A moulded ABS plate with 30 suction cups hangs under a vacuum gripper's body. Design what holds it to the PET film there and seals each cell.

From the first cell of the middle row:
- Rows at y = -40, -20, 0, 20, 40 start at x = 18, 9, 0, 27, 18, with six cells each at 36 mm.
- The plate's rows are 20 mm wide and end 7.5 mm beyond their last cells; the outer edges are at y = ±49.7.
- Air passes from 11 mm mouths in the plate to film openings that reach 2.9 mm from each cell's centre.
- Pegs of 3 mm at (36, -40) and (189, 20); the second may be 0.7 mm off toward the first.
- Between 5 and 40 °C the plate's ends creep 0.15 mm against the film.
- Pull 192 N, safety factor included; vacuum to -0.8 bar.
- At most 1 mm thick.
- 1,200 a year.

The joint has to give sideways, so a rigid glue line is wrong. A 0.5 mm elastic EPDM tape, adhesive on both sides, takes the 0.15 mm creep as 30% shear and evens out a moulding that isn't quite flat.

The outline follows the plate's stepped rows, drawn in by 0.4 mm so that no sticky edge shows. Corners have a 1 mm radius. Holes of 10 mm clear the film's openings by 2.1 mm. They are also 0.5 mm a side smaller than the plate's mouths, so the rim stays fully bonded if the tape lies slightly off. The thinnest seal, at the row ends, is 2.1 mm wide on the film but 1.6 mm on the plate, where the mouths are larger than the tape's holes.

The smaller bond, about 16,200 mm² on the plate, carries 192 N at 0.012 MPa. A 3.2 mm hole and a 3.2 x 4.4 mm slot let the pegs through. The shape is flat with plain holes, so a steel-rule die cuts it.

CAD program (FreeCAD, mm):

```python
"""Long carrier tape."""

import math
import FreeCAD as App
import Part
from FreeCAD import Vector

CORNER_R = 0.5
PITCH = 36
ROW_PITCH = 20
ROW_SHIFT = tuple(k * PITCH / 4 for k in (2, 1, 0, 3, 2))
LONG_COLUMNS = 6
CARRIER_END = 7.8
CARRIER_PLAY = 0.3
SEAL_T, SEAL_INSET, SEAL_HOLE = 0.5, 0.4, 10
REGISTER_D, REGISTER_SLOT = 3.2, 4.4  # in the layers, a hole for the first peg and a slot for the second, which takes 0.7 of error in their distance
ROW_Y = [(row - (len(ROW_SHIFT) - 1) / 2) * ROW_PITCH for row in range(len(ROW_SHIFT))]


def cells(columns, first=0):
    """The middles of the suction cells, column by column."""
    return [(first + column * PITCH + shift, y) for column in range(columns) for shift, y in zip(ROW_SHIFT, ROW_Y)]


def pegs(columns, first=0):
    """A carrier's pegs, each between two cells; they fit only one way round."""
    between = cells(columns - 1, first + PITCH / 2)
    return [between[0], between[-2]]


def registers(pairs):
    """For each pair of pegs: a hole for the first, and for the second a slot that points at the first."""
    r = REGISTER_D / 2
    half = REGISTER_SLOT / 2 - r
    openings = []
    for first, second in pairs:
        hole = Part.Circle(Vector(*first, 0), Vector(0, 0, 1), r)
        openings.append(Part.Face(Part.Wire(hole.toShape())))
        slot = Part.Face(Part.Wire([
            Part.LineSegment(Vector(-half, -r, 0), Vector(half, -r, 0)).toShape(),
            Part.Arc(Vector(half, -r, 0), Vector(half + r, 0, 0), Vector(half, r, 0)).toShape(),
            Part.LineSegment(Vector(half, r, 0), Vector(-half, r, 0)).toShape(),
            Part.Arc(Vector(-half, r, 0), Vector(-half - r, 0, 0), Vector(-half, -r, 0)).toShape(),
        ]))
        angle = math.degrees(math.atan2(second[1] - first[1], second[0] - first[0]))
        slot.Placement = App.Placement(Vector(*second, 0), App.Rotation(Vector(0, 0, 1), angle))
        openings.append(slot)
    return openings


def carrier_outline(columns, inset=0):
    """Five staggered strips, whose stepped ends nest in those of the next carrier; drawn in by inset."""
    span = (columns - 1) * PITCH
    gap = CARRIER_PLAY + inset
    end = CARRIER_END - gap
    rows = cells(1)

    x, y = rows[0]
    bottom = y - ROW_PITCH / 2 + gap
    left = [Vector(x - end, bottom, 0)]
    right = [Vector(x + span + end, bottom, 0)]
    for (x, y), (next_x, next_y) in zip(rows, rows[1:]):
        step = (y + next_y) / 2
        rise = gap if next_x > x else -gap
        left += [Vector(x - end, step - rise, 0), Vector(next_x - end, step - rise, 0)]
        right += [Vector(x + span + end, step + rise, 0), Vector(next_x + span + end, step + rise, 0)]
    x, y = rows[-1]
    top = y + ROW_PITCH / 2 - gap
    left.append(Vector(x - end, top, 0))
    right.append(Vector(x + span + end, top, 0))

    points = right + left[::-1]
    return Part.Face(Part.makePolygon(points + points[:1]))


columns = LONG_COLUMNS

outline, peg_openings = carrier_outline(columns, SEAL_INSET), registers([pegs(columns)])
seal = outline.extrude(Vector(0, 0, SEAL_T))
seal = seal.makeFillet(2 * CORNER_R, [e for e in seal.Edges if e.BoundBox.ZLength > SEAL_T / 2])
holes = [Part.makeCylinder(SEAL_HOLE / 2, SEAL_T, Vector(x, y, 0)) for x, y in cells(columns)]
holes += [opening.extrude(Vector(0, 0, SEAL_T)) for opening in peg_openings]
seal = seal.cut(holes)

result = seal
Part.show(result)
```
